We need the lower deck of a cargo quadcopter, 500 a year. From its centre, x to the nose, in mm:

- Twelve M3 spacers: (±128, ±14.5), (±110, ±51), (±40, ±80).
- Four arm clamps, 33 x 34, centred 123.5 out on the diagonals. Each has four M3 threads, ±11.5 along and ±13.5 across the arm, and pulls outward with 470 N.
- Heat sink above, reaching 41 out, fins along x: M3 threads at (±22.5, ±24). It needs air from below. A key must reach screws at (±21.6, 0) and (0, ±21.6).
- Two upright panels along x, of 2 mm phenolic laminate, with 12 wide tabs reaching 3 down, at (110, ±10.5).
- Transmitter: M2 on a 20 square round (75.5, 0).
- Antenna holder: 2.2 screws at (1.5, -81) and (14.5, -81).

A 25 mm strap crosses under the heat sink along y and carries 4 kg below. Propeller discs begin 158 from the centre; stay inside. Dry use, low cost.

Everything here is a hole pattern in one plane, so the deck is a flat plate routed from 3 mm phenolic laminate. That needs no tool of its own and costs less than carbon laminate.

The thickness matches the panels' tabs. Each arm root is at least 34 mm wide. Across two 3.2 mm holes at least 27.6 x 3 mm remains, and 470 N gives 6 MPa on average. The edges of the holes see up to three times that, 17 MPa, and the laminate breaks at some 70 MPa or more.

The outline reaches out to the clamps, the nose and the tail and draws in between them, which saves mass. It stays about 141 mm from the centre at most, clear of the discs.

Two windows of 26 x 34 mm at x = ±30 feed air to the fins and also open the way to two of the four hidden screws. The other two get 6 mm holes. The strap leaves through 40 x 16 mm slots at y = ±64, outside the heat sink. The tab slots have 0.6 mm of play and relieved corners, because a round cutter can't leave them square. A 2 mm laminate panel can be 2.2 mm thick, and a routed slot can come out 0.1 mm narrow, so with 0.05 mm of play a tab may be 0.25 mm too thick to go in. Even 0.3 mm would be too little: the 19 mm camera between the panels holds their inner faces 9.5 mm from the middle, so a thick panel reaches out to 11.7 mm, and the slot would end at 11.65 mm. With 0.6 mm it ends at 11.8 mm, or at 11.75 mm if it comes out narrow. The upper deck holds the same panels by the same tabs, so its designer is asked for 0.6 mm of play too.

The model, in build123d:

```python
"""Bottom plate."""

from math import hypot, sqrt
from build123d import *

M2_CLEAR = 2.2
M3_CLEAR = 3.2
PLATE_T = 3
NOSE_X, NOSE_HALF, NOSE_R = 133, 36, 4
THROAT, THROAT_R = (103, 64), 18
LOBE_REACH, LOBE_HALF, LOBE_R = 140, 17, 2
WAIST_Y, WAIST_HALF, WAIST_R = 87, 47, 20
STRAP_Y = 64
STRAP_BOTTOM = (40, 16)
SLOT_R = 3
BAY_X = 75.5
END_POST = (128, 14.5)
STANDOFFS = [(sx * x, sy * y) for x, y in (END_POST, (110, 51), (40, 80)) for sx in (1, -1) for sy in (1, -1)]
CAMERA_W = 19
CHEEK_T = 2
CHEEK_Y = (CAMERA_W + CHEEK_T) / 2
TAB_X, TAB_W, TAB_PLAY, TAB_RELIEF = 110, 12, 0.6, 1.7  # the play takes panels up to 2.2 thick, with the camera between them
CLAMP_L = 33
CLAMP_AT = LOBE_REACH - CLAMP_L / 2
CLAMP_PITCH, CLAMP_SCREW_Y = 11.5, 13.5
CLAMP_HOLES = [(i * CLAMP_PITCH, s * CLAMP_SCREW_Y) for i in (-1, 1, 0) for s in (1, -1)]
CLAMP_FEET = CLAMP_HOLES[:4]
STACK_PITCH = 30.5
SINK_HEAD_ROOM = 6
FIN_PITCH = 4
SINK_FOOT = (22.5, 6 * FIN_PITCH)
SINK_FEET = [(sx * SINK_FOOT[0], sy * SINK_FOOT[1]) for sx in (1, -1) for sy in (1, -1)]
SINK_VENT_X, SINK_VENT = 30, (26, 34)
VTX_PITCH = 20
VTX_HOLES = [(sx * VTX_PITCH / 2, sy * VTX_PITCH / 2) for sx in (1, -1) for sy in (1, -1)]
VIDEO_AT = (8, -99, PLATE_T + 4)
HOLDER_Y = -81
HOLDER_PITCH = 13


def corners_near(sketch, *points):
    return [min(sketch.vertices(), key=lambda v: hypot(v.X - x, v.Y - y)) for x, y in points]


def four_ways(x, y):
    return [(x, y), (-x, y), (-x, -y), (x, -y)]


def plate_blank(clamp_holes):
    """The outline, the screw holes for spacers and clamps, and the slots for the panels' tabs."""
    lobe = ((LOBE_REACH + LOBE_HALF) / sqrt(2), (LOBE_REACH - LOBE_HALF) / sqrt(2))
    quarter = [((NOSE_X, NOSE_HALF), NOSE_R), (THROAT, THROAT_R), (lobe, LOBE_R), (lobe[::-1], LOBE_R), ((WAIST_HALF, WAIST_Y), WAIST_R)]
    half = [p for p, _ in quarter] + [(-x, y) for (x, y), _ in reversed(quarter)]
    with BuildSketch() as blank:
        Polygon(*half, *[(-x, -y) for x, y in half], align=None)
        for corner, radius in quarter:
            fillet(corners_near(blank, *four_ways(*corner)), radius)
        with Locations(*STANDOFFS):
            Circle(M3_CLEAR / 2, mode=Mode.SUBTRACT)
        with PolarLocations(CLAMP_AT, 4, 45), Locations(*clamp_holes):
            Circle(M3_CLEAR / 2, mode=Mode.SUBTRACT)
        with Locations((TAB_X, CHEEK_Y), (TAB_X, -CHEEK_Y)):
            Rectangle(TAB_W + TAB_PLAY, CHEEK_T + TAB_PLAY, mode=Mode.SUBTRACT)
            with GridLocations(TAB_W + TAB_PLAY - TAB_RELIEF, 0, 2, 1):  # reliefs for the tabs' corners
                SlotCenterToCenter(CHEEK_T + TAB_PLAY, TAB_RELIEF, rotation=90, mode=Mode.SUBTRACT)
    return blank.sketch


with BuildPart() as plate:
    extrude(plate_blank(CLAMP_FEET), PLATE_T)
    with BuildSketch():
        with GridLocations(0, 2 * STRAP_Y, 1, 2):
            RectangleRounded(*STRAP_BOTTOM, SLOT_R)
        with Locations(*SINK_FEET):  # heat sink
            Circle(M3_CLEAR / 2)
        with GridLocations(2 * SINK_VENT_X, 0, 2, 1):  # air for its fins
            RectangleRounded(*SINK_VENT, SLOT_R)
        with PolarLocations(STACK_PITCH / sqrt(2), 2, 90):  # a key reaches the two stack screws that aren't over a vent
            Circle(SINK_HEAD_ROOM / 2)
        with Locations((VIDEO_AT[0], HOLDER_Y)), GridLocations(HOLDER_PITCH, 0, 2, 1):  # antenna holder
            Circle((M2_CLEAR + 0.2) / 2)
        with Locations((BAY_X, 0)), Locations(*VTX_HOLES):  # video transmitter
            Circle(M2_CLEAR / 2)
    extrude(amount=PLATE_T, mode=Mode.SUBTRACT)

result = plate.part
```
